This part keeps a rubber tyre from working off its hub when a sewer crawler slews; the floor then drags the tyre outward with up to 60 N. The hub's end face is the datum. It is 70 mm across with a 38 mm bore, through which a key must reach the axle, and has three M3 threads, 8 mm deep, equally spaced on a 54 mm circle. Around it the tyre's bead stands 1 mm proud, inside a recess of 78.6 mm diameter in the tyre. The tyre's outer edge is 5.5 mm beyond the datum. Pipe walls and grit rub past. Yearly need: 1,200.

The ring has to press on rubber beyond the hub's edge, so it overlaps. At 78 mm across it reaches 4 mm past the 70 mm hub end and still drops into the tyre's recess. Screwed down on metal, it squeezes the bead by its 1 mm, so the nip doesn't depend on how hard the screws are turned.

It is turned from 6061, drilled and anodised. The bore is 38 mm like the hub's, with a 0.8 mm chamfer that leads the key in.

At 6 mm thick it stands 0.5 mm beyond the tyre's edge. Counterbores 6.5 mm wide and 3.2 mm deep sink the M3 heads below the face, where the pipe can't wear their sockets. Under each head 2.8 mm of metal remains, and a 10 mm screw then engages 7.2 mm of thread.

CAD program (OpenSCAD, mm):

```openscad
// Tyre ring.

$fn = 192;

CLEAR_M3 = 3.4;
RING_D = 78;
RING_T = 6;
WHEEL_BORE = 38;
RING_PCD = 54;
RING_CBORE = 3.2;
RING_CBORE_D = 6.5;
RING_CHAMFER = 0.5;
BORE_CHAMFER = 0.8;
eps = 0.01;

module ring_of(pcd, count, start = 0) {
    for (k = [0 : count - 1])
        rotate([0, 0, start + k * 360 / count])
            translate([pcd / 2, 0, 0])
                children();
}

// The closed half section: up the outside, down the bore.
module half_section() {
    polygon([
        [RING_D / 2, 0],
        [RING_D / 2, RING_T - RING_CHAMFER],
        [RING_D / 2 - RING_CHAMFER, RING_T],
        [WHEEL_BORE / 2 + BORE_CHAMFER, RING_T],
        [WHEEL_BORE / 2, RING_T - BORE_CHAMFER],
        [WHEEL_BORE / 2, 0]
    ]);
}

module ring_bore() {
    translate([0, 0, -eps])
        cylinder(d = CLEAR_M3, h = RING_T + 2 * eps);
    translate([0, 0, RING_T - RING_CBORE])
        cylinder(d = RING_CBORE_D, h = RING_CBORE + eps);
}

difference() {
    rotate_extrude() half_section();
    ring_of(RING_PCD, 3, 180) ring_bore();
}
```
